- Couples the output of a robot's roll reducer to the hollow forearm that it turns.
- Datum: the output's face, z = 0, with the forearm toward +z.
- Reducer output: 150 mm across, eight M8 threads 16 mm deep on a 124 mm circle from 22.5°, a 6 mm pin at 62 mm radius and 0°.
- The reducer's fixed case begins at z = -7, out to 86 mm radius.
- Forearm: end face at z = 17, with a 150 mm locating bore 6 mm deep. Its flange is 11 mm thick and takes eight M6 screws on a 180 mm circle from 22.5°, and a 6 mm pin at 88 mm radius and 0°.
- A skirt of the forearm, 193 mm inside, surrounds the joint.
- Cables pass through the middle, in a 38 mm bore.
- Loads: 2,750 N m tilting, 650 N m torque. Six a year.

The two bolt circles differ, so a disc must carry the load from one to the other and keep both sides on one axis. I turn it from 6061-T6 bar.

A recess 3 mm deep fits over the reducer's output. On the other side a 4 mm spigot, 0.06 mm under the forearm's bore, centres the tube. The rim is 192 mm across and 20 mm thick. It stays 4 mm off the fixed case and just inside the skirt.

The M8 screws go right through into the reducer. The M6 threads are 18 mm deep and stop 2 mm short of the back. Tilting adds 2 × 2,750 / (8 × 0.09) = 7.6 kN to the worst M6, about half its preload in class 12.9.

One pin hole on each face clocks the joint, as the recess and spigot already centre it. The 40 mm middle hole has broken edges for the cables.

The model, in CadQuery:

```python
"""Roll flange."""

import math
import cadquery as cq

CLEAR = {3: 3.4, 4: 4.5, 5: 5.5, 6: 6.6, 8: 9, 10: 11, 12: 13.5, 16: 17.5, 20: 22}
SPIGOT_PLAY = 0.06
DOWELS = {6: 16, 8: 20, 10: 30}  # ISO 2338: diameter and length; half of it is pressed in. Where a pilot or another dowel centres the piece, a diamond pin clocks it


def ring(radius, count, start=0.0):
    """Points evenly spaced on a circle."""
    return [polar(radius, start + 360 * k / count) for k in range(count)]


def polar(radius, angle):
    return radius * math.cos(math.radians(angle)), radius * math.sin(math.radians(angle))


STOCK = 4  # height of the spigot that centres the forearm
SMALL_DRIVE = dict(rise=30, output=150, out=(62, 8, 8), bore=38)


def bolts(pattern):
    """The points of a bolt circle (radius, count, thread), none of them on the x axis."""
    return ring(pattern[0], pattern[1], 180 / pattern[1])


def pin_in(pattern):
    """The place of the dowel in a bolt circle."""
    return [(pattern[0], 0)]


PILOT_DEEP = 3
CUP_SEAT = 305
TUBE_FROM = 352
BELL_BORE = 193
TUBE_BOLTS = ring(90, 8, 22.5)
TUBE_PINS = [(88, 0)]
TUBE_PILOT = 150


def level(z):
    return cq.Workplane("XY", origin=(0, 0, z))


def broken(profile):
    """A turned profile (r, z) whose corners (r, z, chamfer) are broken."""
    points = []
    for k, corner in enumerate(profile):
        if len(corner) == 2:
            points.append(corner)
            continue
        for other in (profile[k - 1], profile[(k + 1) % len(profile)]):
            share = corner[2] / math.dist(other[:2], corner[:2])
            points.append((corner[0] + (other[0] - corner[0]) * share, corner[1] + (other[1] - corner[1]) * share))
    return points


ROLL_FACE, ROLL_WAY = TUBE_FROM - CUP_SEAT - SMALL_DRIVE["rise"], SMALL_DRIVE["bore"] / 2 + 1
ROLL_FLANGE = [(ROLL_WAY, 0, 1), (SMALL_DRIVE["output"] / 2, 0), (SMALL_DRIVE["output"] / 2, -PILOT_DEEP, 0.5), (BELL_BORE / 2 - 0.5, -PILOT_DEEP, 1), (BELL_BORE / 2 - 0.5, ROLL_FACE, 1),
               ((TUBE_PILOT - SPIGOT_PLAY) / 2, ROLL_FACE), ((TUBE_PILOT - SPIGOT_PLAY) / 2, ROLL_FACE + STOCK, 0.5), (ROLL_WAY, ROLL_FACE + STOCK, 1)]

disc = (
    cq.Workplane("XZ")
    .polyline(broken(ROLL_FLANGE))
    .close()
    .revolve(360, (0, 0, 0), (0, 1, 0))
    .copyWorkplane(level(ROLL_FACE + STOCK))
    .pushPoints(bolts(SMALL_DRIVE["out"]))
    .hole(CLEAR[8], ROLL_FACE + STOCK)
    .copyWorkplane(level(ROLL_FACE))
    .pushPoints(TUBE_BOLTS)
    .hole(6, ROLL_FACE + 1)
    .copyWorkplane(level(0))
    .pushPoints(pin_in(SMALL_DRIVE["out"]))
    .circle(6 / 2)
    .cutBlind(DOWELS[6] / 2 + 1)
    .copyWorkplane(level(ROLL_FACE))
    .pushPoints(TUBE_PINS)
    .hole(6, DOWELS[6] / 2 + 1)
)

result = disc
```
